- Holds a servo motor's stator and carries its heat out.
- Datum: the front face. The rear neighbour starts at 85.5 mm.
- Steel core: 72.1 mm outside, from 12 to 63.8 mm, with a groove 3.2 mm wide and 1.3 mm deep along its bottom; peak torque 7.2 N m.
- Spigots: 69.96 mm in front, 71.96 mm behind, each with an O-ring (70 x 1.5 and 73 x 1).
- M4 screws enter both ends at (±21, ±35).
- Outline of both neighbours: 80 mm across, with corner reliefs for a key to screws on a 90 mm circle.
- On the flat top: two M3 cover screws at x = ±18.7, 70 mm back; a 12.4 x 5 mm wire passage at x = 2, 74.5 mm back; an M3 earth screw at x = -9.5, 70.5 mm back.
- Frame temperature: up to about 127 °C.
- 3,000 each year.

The outline is the same from end to end, so the frame is a sawn length of extruded 6063-T6. At 3,000 a year that is 257 m of profile, and the alloy conducts heat well.

It is bored to 72 mm and shrunk over the core with 0.1 mm of grip. If the core does not yield, the hoop stress averages 69,000 x 0.1 / 72 = 96 N/mm². The hoop force is the same all round, but the wall runs from 3 to 11 mm, and 1/wall averages 0.186 per mm. The force is thus 96 / 0.186 = 516 N per mm of length, and the 3 mm corner reliefs would see about 172 N/mm², where 6063-T6 can begin to yield (170 N/mm²). The core does give a little: its back is about 4.5 mm of steel, with a stiffness of 200,000 x 4.5 = 900,000 N/mm against the frame's 69,000 / 0.186 = 371,000 N/mm. That leaves 172 x 900 / 1,271 = 122 N/mm² in the reliefs, which the alloy bears. At 100 K of warming, aluminium outgrows steel by about 0.08 mm and little grip remains. A 3 mm pin through the bottom wall therefore keys the core.

The front 12 mm is bored to 70 mm only, and its step stops the core. The wall is 4 mm at the flats and about 3 mm at the corner reliefs. The M4 threads lie near the ends of the top and bottom flats, where the profile is thickest. Both ends have a recess for an O-ring.

CAD program (CadQuery, mm):

```python
"""Motor frame. A length of extruded profile, shrunk onto the stator. Origin: its front face."""

import math
import cadquery as cq

SMALL_EDGE = 0.3
PIN_GRIP = 0.02
PITCH = {3: 0.5, 4: 0.7, 5: 0.8, 6: 1, 8: 1.25}
TAP_DRILL = {3: 2.5, 4: 3.3, 5: 4.2, 6: 5, 8: 6.8}
DRILL_POINT = 140
THREAD_DEPTH = {3: 7, 4: 9.5, 5: 13, 8: 16}
REGISTER = 70
O_SEAT = 74.2
O_DEPTH = 1.15
REAR_O_BORE, REAR_O_CORD, REAR_O_DEPTH = 73, 1, 0.8  # O-ring 73 x 1 in the frame's rear face
REAR_O_SEAT = REAR_O_BORE + 2 * REAR_O_CORD
MOTOR_AT = 87
MOTOR = 80
BRACKET_LENGTH = 13
TOP_LAND, SIDE_LAND, RELIEF_X, RELIEF_Y, RELIEF_ROUND, LAND_ROUND = 51, 42, 26.7, 28, 3, 1.5
FRAME_AT = MOTOR_AT + BRACKET_LENGTH
BRAKE_HOUSING_AT = 185.5
FRAME_LENGTH = BRAKE_HOUSING_AT - FRAME_AT
TIE_X = 21
TIE_Y = 35
TIE_SCREW = 4
STACK_AT, LAMINATION, LAMINATIONS = 112, 0.35, 148
STACK = LAMINATION * LAMINATIONS
STATOR_D = 72
STATOR_PIN = 3
STATOR_PIN_LENGTH = 5
STATOR_PIN_AT = STACK_AT + STACK - STATOR_PIN  # it leads the core into the hot frame, and keys it in use
SMALL_SCREW = 3
POWER_LEAD_AT = 174.5
LEAD_SCREW_X, LEAD_SCREW_Y, LEAD_THREAD = 18.7, -4.5, 5.5
WIRE_SLOT_X = -2
WIRE_SLOT = 5
WIRE_SLOT_LENGTH = 12.4
EARTH_X = 9.5
EARTH_Y = -4


def corners(x, y):
    return [(x, y), (-x, y), (-x, -y), (x, -y)]


def lean(length, angle):
    return length * math.tan(math.radians(angle))


def drill_depth(size, thread):
    return thread + 2 * PITCH[size]


TIE_HOLES = corners(TIE_X, TIE_Y)
LEAD_SCREWS = [(side * LEAD_SCREW_X, LEAD_SCREW_Y) for side in (-1, 1)]


def half_section(*points):
    """Half the section of a round piece, through (diameter, z)."""
    return cq.Workplane("XZ").polyline([(d / 2, z) for d, z in points]).close()


def tapped_holes(plane, spots, size, depth=None):
    """Blind threads at their major diameter, with the tap drill's hole under them."""
    depth, core = depth or THREAD_DEPTH[size], TAP_DRILL[size]
    floor = drill_depth(size, depth)
    tip = floor + lean(core / 2, 90 - DRILL_POINT / 2)
    section = half_section((0, 0), (size, 0), (size, -depth), (core, -depth), (core, -floor), (0, -tip))
    hole = section.revolve(360, (0, 0), (0, 1)).val()
    return plane.pushPoints(spots).eachpoint(lambda spot: hole.moved(spot), True)


def top_plane(height, z=0):
    """On the motor's top: x across, y toward the front, z up."""
    return cq.Workplane(cq.Plane(origin=(0, height, z), xDir=(1, 0, 0), normal=(0, 1, 0)))


def motor_outline():
    """The motor's section: four lands, and a relief at each corner for the key of the motor screws."""
    half = MOTOR / 2
    quarter = [(half, SIDE_LAND / 2), (RELIEF_X, RELIEF_Y), (TOP_LAND / 2, half)]
    upper = quarter + [(-x, y) for x, y in reversed(quarter)]
    return cq.Workplane("XY").polyline(upper + [(-x, -y) for x, y in upper]).close()


def reach(edge):
    return math.hypot(edge.Center().x, edge.Center().y)


lead, step, seat = POWER_LEAD_AT - FRAME_AT, STACK_AT - FRAME_AT, FRAME_LENGTH - REAR_O_DEPTH

frame = (
    motor_outline()
    .extrude(FRAME_LENGTH)
    .edges("|Z").filter(lambda e: reach(e) > MOTOR / 2).fillet(LAND_ROUND)
    .edges("|Z").filter(lambda e: reach(e) < MOTOR / 2).fillet(RELIEF_ROUND)
    .faces("|Z").edges().chamfer(SMALL_EDGE)
)

bore = half_section(
    (0, 0),
    (O_SEAT, 0),
    (O_SEAT, O_DEPTH),
    (REGISTER + 2 * SMALL_EDGE, O_DEPTH),
    (REGISTER, O_DEPTH + SMALL_EDGE),
    (REGISTER, step),
    (STATOR_D, step),
    (STATOR_D, seat - SMALL_EDGE),
    (STATOR_D + 2 * SMALL_EDGE, seat),
    (REAR_O_SEAT, seat),
    (REAR_O_SEAT, FRAME_LENGTH),
    (0, FRAME_LENGTH),
).revolve(360, (0, 0), (0, 1))
frame = frame.cut(bore)

for end in (cq.Workplane("back"), cq.Workplane("XY", origin=(0, 0, FRAME_LENGTH))):
    frame = frame.cut(tapped_holes(end, TIE_HOLES, TIE_SCREW))

lead_openings = (
    top_plane(MOTOR / 2)
    .moveTo(-WIRE_SLOT_X, -lead).slot2D(WIRE_SLOT_LENGTH, WIRE_SLOT)
    .moveTo(-EARTH_X, -lead - EARTH_Y).circle(SMALL_SCREW / 2)
    .extrude(-MOTOR / 4)
)
frame = frame.cut(lead_openings)
frame = frame.cut(tapped_holes(top_plane(MOTOR / 2), [(x, -lead - y) for x, y in LEAD_SCREWS], SMALL_SCREW, LEAD_THREAD))

pin_hole = (
    cq.Workplane("XZ", origin=(0, -MOTOR / 2, STATOR_PIN_AT - FRAME_AT))
    .circle((STATOR_PIN - PIN_GRIP) / 2)
    .extrude(-STATOR_PIN_LENGTH)
)
frame = frame.cut(pin_hole)

result = frame
```
